- Closes the top of a booth's wall at the front, above and at the rear, and gives it a clean upper edge.
- Datum: the wall's upright middle plane; heights are above the floor.
- It joins two side walls, 1,050 mm apart over their outsides. Their front and rear flanges have outer faces 58 mm from the datum and end at 2,076 mm.
- Front panel below it: top edge at 1,900 mm, outer face 60 mm from the datum.
- Rear cover below it: top edge at 2,054 mm, outer face 59.5 mm from the datum.
- Moulded caps close both ends, from 1,902 to 2,079 mm.
- Nothing may rise above 2,080 mm.
- Indoors; no load but cleaning. 120 a year.

One folded sheet covers all three sides, so no seam shows along the top edge. It is S235, which welds to the side walls, cut by laser and bent twice on the brake.

The sheet is 1.5 mm thick. Lying on flanges at 58 mm, its outer faces come to 59.5 mm: flush with the rear cover and 0.5 mm behind the front panel.

The front leg is 177 mm high and ends 2 mm above the front panel. The top is 119 mm deep, at 2,079 mm. The rear lip is 24 mm high, ends 1 mm above the rear cover and stiffens the long edge. Inside bend radii equal the thickness. The ends stay open for the caps, so no corner needs folding or grinding.

The part in CadQuery (millimetres):

```python
"""Header."""

import cadquery as cq

WALL_X = 525
WALL_Y = 60
HEADER_T = 1.5
HEADER_Z = 1901
TOP_Z = 2080
COVER_TOP = 2054

result = (
    cq.Workplane("YZ")
    .polyline([
        (WALL_Y - 0.5, COVER_TOP + 1),
        (WALL_Y - 0.5, TOP_Z - 1),
        (0.5 - WALL_Y, TOP_Z - 1),
        (0.5 - WALL_Y, HEADER_Z + 1),
        (0.5 - WALL_Y + HEADER_T, HEADER_Z + 1),
        (0.5 - WALL_Y + HEADER_T, TOP_Z - 1 - HEADER_T),
        (WALL_Y - 0.5 - HEADER_T, TOP_Z - 1 - HEADER_T),
        (WALL_Y - 0.5 - HEADER_T, COVER_TOP + 1),
    ])
    .close()
    .extrude(WALL_X, both=True)
    # inside, then outside of the bends
    .edges("|X and >>Z[-2]").fillet(HEADER_T)
    .edges("|X and >>Z").fillet(2 * HEADER_T)
)
```
